- Upper shell of a pool-floor cleaner driven by two pumps that run in turn, each throwing its jet out at its own end (±y).
- Datum: centre, on the pool floor; z up.
- Below: base rim, z 63 at the ends and 90 at the sides, about Ø330, with a lip 4 mm higher inside it; four 35 mm wide latches hook in 20 mm above the rim, each with a barb between its two hooks.
- Filter ring Ø304, notched 94 mm wide at ±x for the wheels, top at z 65, to be held down.
- Pump plate, top at z 103, impellers at y ±30; 3.5 mm screws at (±50, ±24).
- Handle panel on z 158; 3.5 mm screws at (±54, -38), (±64, 14), (±66, 50). Its cable's 10 mm plug goes down through the deck to a socket at (48, 0); its charge socket's tail and leads hang to about z 148 at the middle.
- Two outlet flaps, 68 x 37, on 2 mm pins; 30.6 mm between their lugs.
- Two outlet surrounds, glued on by 3 mm pegs at (±35, ±136.6) and (±63.4, ±98).
- A 5.6 mm finger probe must not enter the outlets.
- Lifted by the panel with 100 N. Sun, chlorine, trapped air to escape.
- 30,000 yearly.

One ASA moulding with a 2.5 mm wall stands the sun and joins panel, pumps and base. Slides at the ends form the outlets, and slides at the sides core the hinge bores.

- **Pump chambers:** walls hang from the deck to the pump plate, with a partition between them, so each pump feeds only its own outlet.
- **Outlets:** ten slots, 4.8 mm wide, stop the 5.6 mm probe. The wall leans back 16°, so a flap lies on it by its own weight.
- **Hinges:** two 6 mm knuckles fit between the flap's lugs.
- **Latches:** a bar across each pocket slopes 13°, so the base's weight draws the latch shut.
- **Filter:** eight cross-shaped posts reach down to z 65 and hold its rim.
- **Pump screws:** four towers, cored from above to keep their walls thin.
- **Air:** openings in deck and crown empty the chambers and both halves of the shell.

The part in FreeCAD (millimetres):

```python
"""Dome."""

import FreeCAD as App
import Part
from FreeCAD import Vector
from math import cos, degrees, hypot, pi, radians, tan

WALL = 2.5
RIM = 165  # radius at the four latches
CORNER_R, ROOT_R = 1.5, 0.8  # inside corners of the mouldings: between walls, and at the roots of ribs and bosses
SEAM_END, SEAM_SIDE = 63, 90
CROWN_Z, CROWN_X, CROWN_Y = 164, (192, 3.7), (167, 2.35)
SKIRT_X, SKIRT_Y, SKIRT_LEAN = 167, 164.4, (5, 8)
BAND = 3  # the middle band stands this far proud of the cheeks
RIDGE = (132, 66, 147, 2.2)  # swept lines: x at the middle, x at the end, y of the end, fullness
SHELF = (144, 108, 100, 2)
SCOOP = (126, 94, 97, 2)
SCOOP_KNEE, SCOOP_WAIST = (75, 58), 84
DECK_Z, DECK_Y = 158, 66
PLINTH = [(53.5, 0.3 - DECK_Y, 0), (69, -52, 0), (84.2, DECK_Y - 0.3, 0), (62, DECK_Y - 0.3, 0), (60, 60, 0), (53.5, DECK_Y - 0.3, 0)]  # the notch for the rear surround's ends
PLINTH_DRAFT = 1.5
SPRUE_Y, SPRUE_D, SPRUE_H = -38, 5.4, 9  # the pip left by the sprue, under the panel
VENT_D = 2
DOME_VENTS = [(-104, -72), (104, -72), (0, -119), (0, 119)]
DECK_VENTS = [(-48, 0, 6), (-28, -45, 2), (-28, 45, 2)]  # x, y, diameter: they let the air out of the left half and the pump chambers
MOUTH = [(0, -137.5, 160), (48, -129.5, 5), (61, -112, 6), (57.5, -77, 12), (48, -56, 1)]
SURROUND_PEGS = [(x * side, y) for side in (-1, 1) for x, y in ((35, -136.6), (63.4, -98))]
SURROUND_PEG = (3, 3.5, 6.4)  # peg, hole and boss: the room takes up unlike shrinkage, and the glue fills it
FLOOR_HALF, FLOOR_BACK, FLOOR_FRONT = 47, 122, 95
SILL, SILL_H = [(0, -87, 210), (45, -77.5, 0), (45, -60, 0)], 1.7  # the bowed step under a flap
OUTLET_LEAN = 16
OUTLET_W, OUTLET_FROM, OUTLET_TO, OUTLET_SLOTS, OUTLET_BAR = 62, 10, 32, 10, 1.6  # the grille, measured down from the hinge
REAR_DROP = 10  # the rear outlet lies lower, under the handle
HINGE_UP, HINGE_OUT = 3, 3.7
KNUCKLE_X, KNUCKLE_W, KNUCKLE_R = 12, 6, 3.3
FLAP_PIN = 2
LATCH_W = 35
LATCH_CHEEK = 3
NOTCH_IN, CATCH_IN, CATCH_UP, CATCH_T = 9, 9.6, 20, 2.6
CATCH_SLOPE = 13
POCKET_W, POCKET_UP = 36.6, 15
LATCHES = [(0, SEAM_END, 18), (90, SEAM_SIDE, 15), (180, SEAM_END, 18), (270, SEAM_SIDE, 15)]  # angle, seam, pocket depth
PANEL = [(54, -65.6, 1.5), (67.5, -52, 2), (87, 99, 40), (67.5, 152, 23)]
PANEL_SCREWS = [(x * side, y) for side in (-1, 1) for x, y in ((54, -38), (64, 14), (66, 50))]
WELL = (26, 42, 8)
WELL_Z = 146
CHAMBER_X, CHAMBER_Y, CHAMBER_R, DUCT_Z = 33, 81, 4, 103
DUCT_SCREWS = [(x, y) for x in (-50, 50) for y in (-24, 24)]
SOCKET_AT = (48, 0)
LEDGE_Z = 55
FLAT_R = 156
LIP = 4
FLANGE = 3
TRAY_R = 152
TRAY_H = 10
NOTCH_W = 94
HOLD_DOWN_ANGLES, HOLD_DOWN_X, HOLD_DOWN_IN, HOLD_DOWN_W = (68, 112), 125, 2.1, 12  # round the filter's rim, along its notches, in from its edge, and across
LARGE = (2.8, 3.9, 7.4)
X_AXIS, Z_AXIS = Vector(1, 0, 0), Vector(0, 0, 1)


def move(x, y, z=0):
    return App.Placement(Vector(x, y, z), App.Rotation())


def turn(axis, angle):
    return App.Placement(Vector(), App.Rotation(axis, angle))


def placed(frame, shape):
    return shape.transformed(frame.toMatrix())


def lines(points):
    """The edges from each point to the next."""
    return [Part.makeLine(a, b) for a, b in zip(points, points[1:])]


def spline(points, even=False):
    """The curve through points, with its parameters spaced by distance or evenly."""
    curve = Part.BSplineCurve()
    if even:
        curve.interpolate(Points=points, Parameters=[float(k) for k in range(len(points))])
    else:
        curve.interpolate(points)
    return curve.toShape()


def loft(sections, ruled=False):
    return Part.makeLoft(sections, True, ruled, False, 8)


def whole(half):
    """A symmetric outline from its +x half."""
    return [*half, *((-x, y, r) for x, y, r in reversed(half) if x)]


def oblong(w, l, r, at=(0, 0)):
    return [(at[0] + i * w / 2, at[1] + j * l / 2, r) for i, j in ((1, -1), (1, 1), (-1, 1), (-1, -1))]


def outline(corners, z=0, inset=0):
    """The wire through corners (x, y, radius), anticlockwise, moved inward by inset."""
    count = len(corners)
    spots = [Vector(x, y, z) for x, y, _ in corners]
    ways = [(spots[(k + 1) % count] - spots[k]).normalize() for k in range(count)]
    arcs = []
    for k in range(count):
        a, b = ways[k - 1], ways[k]
        bend = a.cross(b).z
        tip = spots[k] + (b - a) * (inset / bend)
        if not corners[k][2]:
            arcs.append([tip])
            continue
        r = max(corners[k][2] - inset * (1 if bend > 0 else -1), 0.3)
        run = r * abs(bend) / (1 + a.dot(b))
        arcs.append([tip - a * run, tip + (b - a).normalize() * (hypot(r, run) - r), tip + b * run])
    edges = []
    for arc, following in zip(arcs, arcs[1:] + arcs[:1]):
        if len(arc) > 1:
            edges.append(Part.Arc(*arc).toShape())
        edges.append(Part.makeLine(arc[-1], following[0]))
    return Part.Wire(edges)


def pad(corners, z0, z1, draft=1, inset=0):
    """The outline at z0, extruded to z1; it narrows on the way by its draft."""
    return loft([outline(corners, z0, inset), outline(corners, z1, inset + abs(z1 - z0) * tan(radians(draft)))], ruled=True)


def peg(d, z0, z1, draft=0.5, at=(0, 0)):
    """A round boss or hole, d across at z0; it narrows toward z1 by its draft."""
    foot, way, high = Vector(at[0], at[1], z0), Vector(0, 0, 1 if z1 > z0 else -1), abs(z1 - z0)
    if draft:
        return Part.makeCone(d / 2, d / 2 - high * tan(radians(draft)), high, foot, way)
    return Part.makeCylinder(d / 2, high, foot, way)


def pilot(screw, z0, z1, at=(0, 0)):
    """The cored hole that a screw forms its thread in; its mouth is at z0."""
    return peg(screw[0] + 0.1, z0, z1, 0.5, at)


def across(profile, x0, x1):
    """The outline (y, z) extruded from x0 to x1."""
    return Part.Face(Part.makePolygon([Vector(x0, y, z) for y, z in profile], True)).extrude(Vector(x1 - x0, 0, 0))


def rod(d, x0, x1, y=0, z=0):
    return Part.makeCylinder(d / 2, abs(x1 - x0), Vector(min(x0, x1), y, z), X_AXIS)


def both_ends(shape):
    return [shape, shape.rotated(Vector(), Z_AXIS, 180)]


def both_sides(shape):
    return [shape, shape.mirror(Vector(), X_AXIS)]


def notches(solid, where, room=False, least=50):
    """The solid's inside corners, sharper than `least` degrees, whose middles lie `where`. A room's outside edges are the inside corners of the piece round it."""
    found = []
    for edge in solid.Edges:
        if edge.Length <= 0.01:
            continue
        spot = edge.valueAt(edge.getParameterByLength(edge.Length / 2))
        if not where(spot):
            continue
        faces = solid.ancestorsOfType(edge, Part.Face)
        if len(faces) < 2:
            continue
        a, b = (face.normalAt(*face.Surface.parameter(spot)) for face in faces[:2])
        if degrees(a.getAngle(b)) > least and solid.isInside(spot + (a - b) * 0.01, 1e-6, False) != room:
            found.append(edge)
    return found


def level(*heights):
    return lambda spot: any(abs(spot.z - z) < 0.01 for z in heights)


def seam_z(y):
    return (SEAM_SIDE + SEAM_END) / 2 + (SEAM_SIDE - SEAM_END) / 2 * cos(pi * min(abs(y) / 160, 1) ** 1.4)


def under_seam(reach=220):
    """All that lies under the seam."""
    line = [Vector(-reach, y, seam_z(y)) for y in range(-reach, reach + 1, 10)]
    foot = [line[-1], Vector(-reach, reach, -60), Vector(-reach, -reach, -60), line[0]]
    return Part.Face(Part.Wire([spline(line), *lines(foot)])).extrude(Vector(2 * reach, 0, 0))


def under_dome():
    """All that lies under the dome. Beside the wheels its hold-downs reach lower than the seam."""
    return under_seam().cut(peg(2 * hypot(HOLD_DOWN_X + HOLD_DOWN_W / 2, NOTCH_W / 2 + HOLD_DOWN_W), LEDGE_Z, SEAM_SIDE + 1, 0))


def latch_frame(angle, seam):
    """On the rim at the seam: x along the rim, y inward."""
    return turn(Z_AXIS, angle) * move(0, -RIM, seam)


def outlet_frame(rear):
    """On the outlet's wall, level with the hinge: z up the wall, -y out of it."""
    return turn(Z_AXIS, 180 * rear) * move(0, -DECK_Y, DECK_Z) * turn(X_AXIS, -OUTLET_LEAN) * move(0, 0, HINGE_UP - REAR_DROP * rear)


def crown_level(drop, lift):
    """Half sizes of the crown at a drop below its top, on the skin that lies lift further out."""
    return [(size + 0.65 * lift) * (drop / 100) ** (1 / full) for size, full in (CROWN_X, CROWN_Y)]


def crown_z(x, y, lift):
    near, far = 0, 300
    for _ in range(40):
        drop = (near + far) / 2
        a, b = crown_level(drop, lift)
        near, far = (drop, far) if hypot(x / a, y / b) > 1 else (near, drop)
    return CROWN_Z + lift - drop


def ellipse(a, b, z):
    return Part.Wire([Part.Ellipse(Vector(0, 0, z), a, b).toShape()])


def crown(lift):
    drops = [124 * (k / 14) ** 2.6 for k in range(14, 1, -1)]
    return loft([ellipse(*crown_level(drop, lift), CROWN_Z + lift - drop) for drop in drops])


def skirt(inset):
    return loft([ellipse(*(size - inset - (z - SEAM_END) * tan(radians(lean)) for size, lean in zip((SKIRT_X, SKIRT_Y), SKIRT_LEAN)), z) for z in (50, 180)], ruled=True)


def swept(line, y):
    middle, end, reach, full = line
    return middle - (middle - end) * (abs(y) / reach) ** full


def band(inset):
    """What lies between the two main ridges."""
    sections = []
    for y in range(-168, 169, 14):
        x = swept(RIDGE, y)
        z = crown_z(x, y, BAND)
        half = [(x + 7 - 1.2 * inset, z - 20), (x - 3.5 - 1.2 * inset, z + 10), (x - 8, 185)]
        sections.append(Part.makePolygon([Vector(u, y, v) for u, v in half] + [Vector(-u, y, v) for u, v in reversed(half)], True))
    return loft(sections)


def shelf(inset):
    """The lens-shaped shelf outside the ridge, which fades into the cheek at both ends."""
    sections = []
    for y in range(-96, 97, 12):
        inner, outer, rise = swept(RIDGE, y) - 3, swept(SHELF, y) - 0.6 * inset, 3 - 4.2 * (y / 100) ** 2
        spots = [(inner - inset, -2), (outer, rise), (outer + 3, -3), (inner - inset, -14)]
        sections.append(Part.makePolygon([Vector(x, y, crown_z(x, y, lift - inset)) for x, lift in spots], True))
    return loft(sections)


def scoop(inset):
    """The sunk field between ridge and panel, with chamfered flanks and a point at each end."""
    (knee_x, knee_y), (_, tip_x, tip_y, _) = SCOOP_KNEE, SCOOP
    sections = []
    for y in range(-105, 106, 7):
        outer = swept(SCOOP, y) + 0.5
        inner = min(knee_x + (tip_x - knee_x) * (abs(y) - knee_y) / (tip_y - knee_y), outer - 1) if abs(y) > knee_y else SCOOP_WAIST - (SCOOP_WAIST - knee_x) * (y / knee_y) ** 2
        floor = 0.6 * max(abs(y) - 98, 0) - inset
        shift = max(abs(y) - tip_y, 0)
        spot = lambda x, lift: Vector(x + shift, y, crown_z(x + shift, y, floor + lift))
        rim = [spot(outer, 0), spot(outer + 5, 5), spot((inner + outer) / 2, 16), spot(inner - 8, 5.5), spot(inner, 0)]
        bed = spline([spot(inner + (outer - inner) * k / 4, 0) for k in range(5)], even=True)
        if inset > 0:  # seen from inside, it curves over into the ridge
            rim[1] = spot(outer + 7, 3.5)
            flank = spline([rim[0], spot(outer + 2.6, 2.1), rim[1]], even=True)
        else:
            flank = Part.makeLine(rim[0], rim[1])
        sections.append(Part.Wire([bed, flank, *lines(rim[1:])]))
    return loft(sections)


def recess(rear, inset):
    """The scoop in front of an outlet: crowned floor, splayed sides, leaning back wall with a bowed sill."""
    back = FLOOR_BACK - REAR_DROP * rear
    sections, treads = [], []
    for y, wall_x, wall_z in ((-50, 55, 168), (-112, 62, 117), (-150, 62, 106)):
        z = back + (FLOOR_FRONT - back) * (y + 55) / -95 - inset
        foot, top = Vector(FLOOR_HALF + 0.7 * inset, y, z), Vector(wall_x + inset, y, wall_z - 0.5 * inset)
        half = [foot, foot + (top - foot) * 1.4, Vector(80, y, 200)]
        ring = [*half, *(Vector(-p.x, y, p.z) for p in reversed(half))]
        bow = [ring[-1], Vector(0, y, z + 2.5), foot]
        sections.append(Part.Wire([Part.Arc(*bow).toShape(), *lines(ring)]))
        a, middle, b = [p + Vector(0, 0, SILL_H) for p in bow]
        treads.append(Part.Wire([Part.Arc(a, middle, b).toShape(), *lines([b, b - Vector(0, 0, 8), a - Vector(0, 0, 8), a])]))
    hollow = loft(sections, ruled=True)
    hollow = hollow.common(pad(whole(MOUTH), 165, 85, 0.8, -inset - 0.8))
    hollow = hollow.cut(placed(outlet_frame(False), Part.makeBox(200, 60, 140, Vector(-100, inset, -100))))
    if not inset:
        step = loft(treads[:2], ruled=True)
        hollow = hollow.cut(step.common(pad(whole(SILL), 125, 95, -3)))
    return hollow.rotated(Vector(), Z_AXIS, 180 * rear)


def latch_pocket(depth, inset):
    """The finger pocket over a latch, and the notch that its blade lies in."""
    pocket = pad(oblong(POCKET_W, 2 * depth, 0), POCKET_UP - inset, 70, -1, -inset)
    return pocket.fuse(pad(oblong(POCKET_W - 0.6, 2 * NOTCH_IN, 0), -12, POCKET_UP + 1, -0.6, -inset))


def lip_room():
    """Behind each latch the dome stands over the base's lip: at least 0.3 clear of it at the sides, but under 0.1 at the ends, where the lip rises inward. The room's sides lean 4 degrees, because the mould's halves shut on each other there."""
    return pad(oblong(POCKET_W + 12, 8, 0, (0, RIM - FLAT_R + 3.6)), LIP + 0.3, -10, -4)


def plinth(inset, top, rise=0):
    """What the top panel stands on; its sides run on above the top by rise."""
    return pad(whole(PLINTH), top + rise, 130, -PLINTH_DRAFT, inset + rise * tan(radians(PLINTH_DRAFT)))


def dome_body(inset):
    """The dome's skin as a solid; with the wall as inset, the room inside it."""
    body = crown(BAND - inset).common(band(inset))
    body = body.fuse(crown(-inset))
    body = body.fuse(both_sides(shelf(inset)))
    body = body.cut(both_sides(scoop(inset - 0.3)))
    body = body.common(skirt(inset))
    body = body.fuse(plinth(inset, DECK_Z - inset, 2 if inset else 0))  # in the room, the panel's field levels it off
    body = body.cut(pad(whole(PANEL), DECK_Z - inset, 185, -2, -0.3 - inset))
    body = body.cut([recess(rear, inset) for rear in (False, True)])
    return body.cut([placed(latch_frame(angle, seam), latch_pocket(depth, inset)) for angle, seam, depth in LATCHES])


def knuckle():
    profile = [(-HINGE_OUT - 2.4, -2.2), (-1.5, -6.6), (1, -6.6), (1, -3.4), (-0.2, -3), (-0.6, -1), (-HINGE_OUT, 0)]
    lug = rod(2 * KNUCKLE_R, -KNUCKLE_W / 2, KNUCKLE_W / 2, -HINGE_OUT)
    return lug.fuse(across(profile, -KNUCKLE_W / 2, KNUCKLE_W / 2)).removeSplitter()


def catch_top(y):
    """It falls inward a little more steeply than the latch swings, so that the base's weight draws the latch shut."""
    return CATCH_UP - (y - CATCH_IN - CATCH_T / 2) * tan(radians(CATCH_SLOPE))


def catch():
    """The bar across a latch's pocket. The hooks bear on its ends; between them it has a lead-in for the barb."""
    front, back, half = CATCH_IN, CATCH_IN + CATCH_T, LATCH_W / 2 - LATCH_CHEEK - 0.3
    bar = across([(front - 0.05, POCKET_UP - 1), (back + 0.05, POCKET_UP - 1), (back, catch_top(back)), (front, catch_top(front))], -POCKET_W / 2 - 0.3, POCKET_W / 2 + 0.3)
    return bar.cut(across([(front - 0.5, CATCH_UP - 1.7), (front + 2.5, CATCH_UP + 0.6), (front - 0.5, CATCH_UP + 0.6)], -half, half))


def dome_outside():
    """The skin with what the cavity forms on it: catches, knuckles, the well and the cores of the towers."""
    well = pad(oblong(*WELL), WELL_Z, DECK_Z + 1, -1)
    well = well.makeFillet(CORNER_R, [edge for edge in well.Edges if edge.BoundBox.ZMax < WELL_Z + 0.1])
    outside = dome_body(0)
    outside = outside.fuse([placed(latch_frame(angle, seam), catch()) for angle, seam, _ in LATCHES])
    outside = outside.fuse([placed(outlet_frame(rear) * move(x, 0), knuckle()) for rear in (False, True) for x in (-KNUCKLE_X, KNUCKLE_X)])
    outside = outside.fuse(peg(SPRUE_D, DECK_Z - 1, DECK_Z + SPRUE_H, 1.5, (0, SPRUE_Y)))
    outside = outside.cut(well)
    return outside.cut([peg(4.5, DUCT_Z + 16, DECK_Z + 1, -1, at) for at in DUCT_SCREWS])


def peg_holes():
    return [(x * end, y * end, crown_z(x, y, BAND)) for end in (-1, 1) for x, y in SURROUND_PEGS]


def round_a_pocket(spot):
    """Where the back of a latch's pocket meets the dome's wall, above the room for the base's lip."""
    aside, out = sorted((abs(spot.x), abs(spot.y)))
    return aside < POCKET_W / 2 + 1.5 * WALL and RIM - LATCHES[0][2] - 1 < out < FLAT_R - 1 and spot.z > SEAM_END + LIP + FLANGE


def hold_downs():
    """Cross-shaped posts that keep the filter's rim on its ledge against the suction: two at each end, and two beside each wheel."""
    bars = [pad(oblong(*size, 0), LEDGE_Z + TRAY_H, DECK_Z, -0.5) for size in ((HOLD_DOWN_W, 1.1), (1.1, HOLD_DOWN_W))]
    cross = bars[0].fuse(bars[1]).removeSplitter()
    cross = cross.makeFillet(ROOT_R, notches(cross, lambda spot: True))
    places = [turn(Z_AXIS, angle) * move(TRAY_R - HOLD_DOWN_IN, 0) for angle in HOLD_DOWN_ANGLES] + [move(HOLD_DOWN_X, side * (NOTCH_W / 2 + HOLD_DOWN_IN)) for side in (-1, 1)]
    return [post for place in places for post in both_ends(placed(place, cross))]


def dome_room():
    """The room inside, less what hangs into it: the walls of the two pump chambers, the well, towers, posts and peg bosses."""
    chambers = pad(oblong(2 * CHAMBER_X + 3, 2 * CHAMBER_Y + 3, CHAMBER_R + 1.5), DUCT_Z, 170, -0.5)
    chambers = chambers.cut(both_ends(pad(whole([(CHAMBER_X, 0.75, 1.5), (CHAMBER_X, CHAMBER_Y, CHAMBER_R)]), DUCT_Z - 1, 171, 0.5)))
    room = dome_body(WALL)
    room = room.makeFillet(WALL / 2, notches(room, lambda spot: abs(spot.y) < 1 and RIDGE[0] < abs(spot.x) < SHELF[0], room=True))  # behind the shelves
    room = room.makeFillet(WALL / 2, notches(room, round_a_pocket, room=True))
    room = room.cut(chambers)
    room = room.cut(pad(oblong(*WELL), WELL_Z - WALL, 170, -1, -WALL))
    room = room.cut([peg(8.4, DUCT_Z, 170, -1, at) for at in DUCT_SCREWS])
    in_chambers = lambda spot: abs(spot.x) < CHAMBER_X + 3 and abs(spot.y) < CHAMBER_Y + 3 and spot.z < DECK_Z - 2 * WALL
    room = room.makeFillet(ROOT_R, notches(room, lambda spot: in_chambers(spot) or (level(DECK_Z - WALL)(spot) and abs(spot.x) < 56), room=True))  # chambers, well, towers and the deck's ends
    room = room.fuse([pilot(LARGE, DUCT_Z - 1, DUCT_Z + 13.5, at) for at in DUCT_SCREWS])
    room = room.cut(hold_downs())
    room = room.cut([peg(SURROUND_PEG[2], z - 8, z + 10, -1, (x, y)) for x, y, z in peg_holes()])
    return room.fuse([placed(latch_frame(angle, seam), lip_room()) for angle, seam, _ in LATCHES])


def dome_holes():
    """Vents, screw and peg holes and the slot that the panel's plug is passed through, all along the pull."""
    return [
        *(peg(VENT_D, crown_z(x, y, -8) if x else 95, crown_z(x, y, 3), 0, (x, y)) for x, y in DOME_VENTS),
        *(peg(LARGE[1], DECK_Z - 4, DECK_Z + 1, 0, at) for at in PANEL_SCREWS),
        *(peg(SURROUND_PEG[1], z + 4, z - 9, 0.5, (x, y)) for x, y, z in peg_holes()),
        *(peg(d, DECK_Z + 1, DECK_Z - 4, 1, (x, y)) for x, y, d in DECK_VENTS),
        pad(oblong(11, 14, 5, (SOCKET_AT[0], SOCKET_AT[1] + 3)), DECK_Z + 1, DECK_Z - 4),
    ]


def outlet_slots(rear):
    """Under a flap, drawn out level through the leaning wall. At under 5 mm they stop a small child's finger (probe 19 of IEC 61032, 5.6 mm)."""
    pitch, way = (OUTLET_W + OUTLET_BAR) / OUTLET_SLOTS, Vector(0, -1 if rear else 1, 0)
    slots = [oblong(pitch - OUTLET_BAR, OUTLET_TO - OUTLET_FROM, 1.5, (pitch * (k - (OUTLET_SLOTS - 1) / 2), -(OUTLET_TO + OUTLET_FROM) / 2)) for k in range(OUTLET_SLOTS)]
    frame = outlet_frame(rear) * turn(X_AXIS, 90)
    return [placed(frame, Part.Face(outline(slot))).translated(way * -2).extrude(way * 6) for slot in slots]


def hinge_bore(rear):
    return placed(outlet_frame(rear), rod(FLAP_PIN + 0.3, -20, 20, -HINGE_OUT))


dome = dome_outside()
dome = dome.cut(dome_room())
dome = dome.cut(under_dome())
dome = dome.cut(dome_holes())
dome = dome.cut([cut for rear in (False, True) for cut in (*outlet_slots(rear), hinge_bore(rear))])

result = dome
Part.show(result)
```
